This tank collects dirty wash water in a floor robot's station: at least 3 L, lifted by air drawn from the tank (4 kPa suction), then carried to the sink by its lid, 45 N when full. From the roof it stands on (z = 0, x and y from its middle), sealing beads 14.9 mm across stand 5 mm up at (136, ±20). Both ways open 128 mm up, take 11.5 mm plugs, and guide a float with 17 mm holes. Roof guides stand 21 mm high at x 153 to 166, y ±29.5, and 10 mm high at x -157, y ±41. The 340 x 115 mm lid has its underside at z = 159.5, a silicone seal whose free lip hangs to z = 156.4 all round the tank's rim, spigot faces at y = ±52.3 down to z = 152, a 2 mm hinge pin at (-166, z 154) free for |y| < 7.8, and a latch 52 mm wide, pivoted at (166, z 154), hooking at z = 129. The next tank starts at y = 59.5. Yearly need: 60,000.

The tank must be tight, stiff against suction and safe to carry by its lid. I mould it in ABS with 3.5 mm walls that lean 0.55 degrees, open at the top, with one slide for the latch's recess.

Both ways are standpipes moulded with the floor. Their bore starts at 14 mm, where it squeezes the roof's beads, and the draft alone narrows it to 11.5 mm at the top, which fits the plugs.

Suction pulls the long walls inward, so five small ribs inside each rim stop about 0.2 mm short of the lid's spigot and then lean on it. The latch's ledge reaches 1 mm past the line of its pivot, so lifting the lid draws the latch shut. Three fingers hold the hinge pin from below and above in turn, so its hole needs no slide. The end beneath the latch is hollow from below and drops over the roof's guides. V grooves run along the front and round its corners over the lowest 50 mm.

The two corners beside the hinge are cored from above and below. The lower cores are widest at the foot, where the tank's outside is narrowest. In line with the upper cores they would leave 1.5 mm round the corner, 0.7 mm under a groove and 0.25 mm at the chamfered edge, which would fill badly and break off sharp. So their outer sides lie 1 mm further in, at x = -165.5 and y = ±53, with a corner radius of 8.2 mm instead of 9.2. That leaves 2.5 mm round the corner, 1.7 mm under the grooves and 1.25 mm at the edge.

The model, in CadQuery:

```python
"""Waste tank. The roof that it stands on lies at z = 250 here, not at 0; x and y run from the tank's middle."""

import math
import cadquery as cq

DEEP_DRAFT = 0.55  # degrees, on the deepest of the moulded walls
BIG_FILLET = 1.5
GROOVED = 0.02  # by how much a moulded hole is smaller than the grooved pin that is pressed into it, whose ridges stand 0.1 proud and bite
WIDTH = 340
HEIGHT = 420
CORNER = 14
TOWER = 250
TANK_DEEP = 115
TANK_RIM = 407
TANK_WALL = 3.5
FLUTE_PITCH, FLUTE_HIGH, FLUTE_WRAP = 4, 50, 37
LATCH_WIDE = 52
LATCH_LOW = 362
RECESS_LOW = 336
RECESS_X = 154
TANK_RIBS = (-112, -56, 0, 56, 112)
SPIGOT = (5.2, 7.2, 402)
PIN_X, PIN_Z, HINGE_GAP, CATCH_Z = 166, 404, 80, 379  # hinge and catch
WASTE_PORTS = [(136, -20), (136, 20)]
STANDPIPE = 128


def polar(r, angle, at=(0, 0)):
    return at[0] + r * math.cos(math.radians(angle)), at[1] + r * math.sin(math.radians(angle))


def poly(*points, r=0):
    """A closed outline. A third number on a point is that corner's own radius."""
    if sum(a[0] * b[1] - a[1] * b[0] for a, b in zip(points, points[1:] + points[:1])) < 0:
        points = points[::-1]
    face = cq.Face.makeFromWires(cq.Wire.makePolygon([cq.Vector(p[0], p[1], 0) for p in points], close=True))
    for radius in {p[2] if p[2:] else r for p in points} - {0}:
        spots = [p[:2] for p in points if (p[2] if p[2:] else r) == radius]
        face = face.fillet2D(radius, [v for v in face.Vertices() if any(math.dist((v.X, v.Y), p) < 1e-5 for p in spots)])
    return face


def rect(x0, x1, y0, y1, r=0):
    return poly((x0, y0), (x1, y0), (x1, y1), (x0, y1), r=r)


def prism(face, start, end, draft=DEEP_DRAFT):
    """The outline drawn from level start, where it has its size, to level end; its sides lean in by the draft."""
    solid = cq.Solid.extrudeLinear(face, cq.Vector(0, 0, end - start), draft)
    return cq.Workplane(obj=solid).translate((0, 0, start))


def lean(high):
    return high * math.tan(math.radians(DEEP_DRAFT))


def flutes(half, front, corner, foot, base, top, tilt):
    """V grooves along the front, round both corners and a little way down the sides. The face has this half width,
    front and corner radius at level foot, and leans out by tilt degrees as it rises."""
    straight, quarter = half - corner, math.pi * corner / 2
    groove = (
        cq.Workplane("XY", origin=(0, 0, base - foot))
        .polyline([(0, 0.8), (-2.1, -0.4), (2.1, -0.4)])
        .close()
        .extrude(top - base)
        .rotate((0, 0, 0), (1, 0, 0), tilt)
        .val()
    )
    out = []
    for k in range(int((straight + quarter + FLUTE_WRAP - corner) / FLUTE_PITCH)):
        s = (k + 0.5) * FLUTE_PITCH
        angle = min(max(s - straight, 0) / quarter, 1) * 90
        x, y = polar(corner, angle - 90, (min(s, straight), front + corner + max(s - straight - quarter, 0)))
        out += [groove.moved(cq.Location(cq.Vector(side * x, y, foot), cq.Vector(0, 0, 1), side * angle)) for side in (1, -1)]
    return out


def rim_plan(inset):
    """The tank's mouth, set in at the hinge and at the latch."""
    x, y, gap, recess, tight = WIDTH / 2 - inset, TANK_DEEP / 2 - inset, LATCH_WIDE / 2 + 2.5 + inset, RECESS_X - inset, max(6.5 - inset, 0.6)
    half = [(recess, gap, 2 + inset), (x, gap, tight), (x, y, CORNER - inset), (-recess, y, tight)]
    return poly(*half, *[(p, -q, r) for p, q, r in half[::-1]])


def shelf(drop=0):
    """All above the sloping floor of the latch's recess."""
    return (
        cq.Workplane("XZ")
        .polyline([
            (WIDTH / 2 + 2, RECESS_LOW - 2 - drop),
            (WIDTH / 2 + 2, HEIGHT),
            (RECESS_X - 5, HEIGHT),
            (RECESS_X - 5, RECESS_LOW + 21 - drop),
        ])
        .close()
        .extrude(40, both=True)
    )


half = LATCH_WIDE / 2 + 2.5
foot = lean(TANK_RIM - TOWER)  # how far the walls lean between rim and foot

body = (
    prism(rect(-WIDTH / 2, WIDTH / 2, -TANK_DEEP / 2, TANK_DEEP / 2, CORNER), TANK_RIM, TOWER)
    .faces("<Z")
    .edges()
    .chamfer(1.2)
)

# recesses for the hinge and the latch, widest at the foot
body = body.cut(prism(rect(-WIDTH - foot, foot - RECESS_X, -HINGE_GAP / 2 - foot, HINGE_GAP / 2 + foot, 2 + foot), TOWER, TANK_RIM))
recess = (
    prism(rect(RECESS_X - 4 - foot, WIDTH + foot, -half - foot, half + foot), TOWER, TANK_RIM)
    .intersect(shelf())
    .edges()
    .filter(lambda edge: 0.3 < abs(edge.tangentAt(0).z) < 0.9)
    .fillet(3)
    .intersect(prism(rect(RECESS_X - foot, WIDTH + foot, -half - foot, half + foot, 2 + foot), TOWER, TANK_RIM))
)
body = body.cut(recess)

# the inside
body = body.cut(prism(rim_plan(TANK_WALL), TANK_RIM, TOWER + TANK_WALL).faces("<Z").edges().fillet(1.3))

# ribs bear on the lid's spigot, so suction can't draw the long walls in
back, tip = TANK_DEEP / 2 - TANK_WALL + 0.2, TANK_DEEP / 2 - SPIGOT[0] - 0.3
high = back - tip
spread = lean(TANK_RIM - 1.5 - TOWER - 2)  # the ribs are this much thicker all round at the foot
tip -= spread * math.hypot(1.9, high) / 1.9
back += spread
wide = 1.9 * (back - tip) / high
for x in TANK_RIBS:
    for side in (1, -1):
        rib = poly((x - wide, side * back), (x, side * tip, 0.9 + spread), (x + wide, side * back))
        body = body.union(prism(rib, TOWER + 2, TANK_RIM - 1.5))

for side in (1, -1):  # the two corners beside the hinge are cored from both ends
    for start, end, inset in ((TANK_RIM, TOWER + 80, 3.5), (TOWER, TOWER + 77, 4.5)):  # the lower core lies 1 further in, as the outside is narrowest at the foot
        corner = poly(
            (1.2 - RECESS_X, side * (HINGE_GAP / 2 + 3.5)),
            (1.2 - RECESS_X, side * (TANK_DEEP / 2 - inset)),
            (inset - WIDTH / 2, side * (TANK_DEEP / 2 - inset), 12.7 - inset),
            (inset - WIDTH / 2, side * (HINGE_GAP / 2 + 3.5)),
            r=1.2,
        )
        body = body.cut(prism(corner, start, end))

# hollow under the latch's recess
body = body.cut(
    prism(rect(RECESS_X - 1.6, WIDTH / 2 - 3.9, -half - 1.4, half + 1.4, 2), TOWER, RECESS_LOW + 20).cut(shelf(4))
)

# it reaches past the latch's pin, so a pull draws the latch shut
body = body.union(
    cq.Workplane("XZ")
    .polyline([(RECESS_X - 1, CATCH_Z), (PIN_X + 1, CATCH_Z), (PIN_X + 1, CATCH_Z + 2), (RECESS_X - 1, CATCH_Z + 4.5)])
    .close()
    .extrude(14, both=True)
)
for y in (half - 3.5, 6 - half):
    body = body.union(
        cq.Workplane("XZ", origin=(0, y, 0))
        .polyline([(RECESS_X - 1, RECESS_LOW + 14), (WIDTH / 2 - 2, RECESS_LOW), (RECESS_X - 1, LATCH_LOW)])
        .close()
        .extrude(2.5)
    )

# three fingers hold the hinge pin from below and above in turn
body = body.union(prism(rect(-PIN_X - 3, 1.5 - RECESS_X, -7.5, 7.5), TANK_RIM, PIN_Z - 3, 0))
for y0, y1, open_to in ((-7.5, -2.5, TANK_RIM), (-2.5, 2.5, PIN_Z - 4), (2.5, 7.5, TANK_RIM)):
    body = body.cut(
        cq.Workplane("XZ", origin=(0, y1, 0))
        .center(-PIN_X, (PIN_Z + open_to) / 2)
        .slot2D(abs(open_to - PIN_Z) + 2 - GROOVED, 2 - GROOVED, 90)
        .extrude(y1 - y0)
    )

# standpipes
floor, pipe = TOWER + TANK_WALL, 9 - lean(TANK_WALL - 1)
standpipe = (
    cq.Workplane("XZ")
    .polyline([
        (0, floor - 1),
        (pipe + 2, floor - 1),
        (pipe + 2, floor),
        (pipe, floor),
        (9 - lean(STANDPIPE - 1), TOWER + STANDPIPE),
        (0, TOWER + STANDPIPE),
    ])
    .close()
    .revolve(360, (0, 0, 0), (0, 1, 0))
    .edges(cq.selectors.BoxSelector((-pipe - 0.5, -pipe - 0.5, floor - 0.5), (pipe + 0.5, pipe + 0.5, floor + 0.5), boundingbox=True))
    .fillet(BIG_FILLET)
)
for x, y in WASTE_PORTS:
    body = body.union(standpipe.translate((x, y, 0)))
for x, y in WASTE_PORTS:
    body = body.cut(cq.Workplane("XY", origin=(x, y, TOWER)).circle(7).extrude(STANDPIPE, taper=DEEP_DRAFT))

grooves = flutes(WIDTH / 2 - foot, foot - TANK_DEEP / 2, CORNER - foot, TOWER, TOWER - 1, TOWER + FLUTE_HIGH + 1, DEEP_DRAFT)

result = cq.Workplane(obj=body.val().cut(*grooves).clean())
```
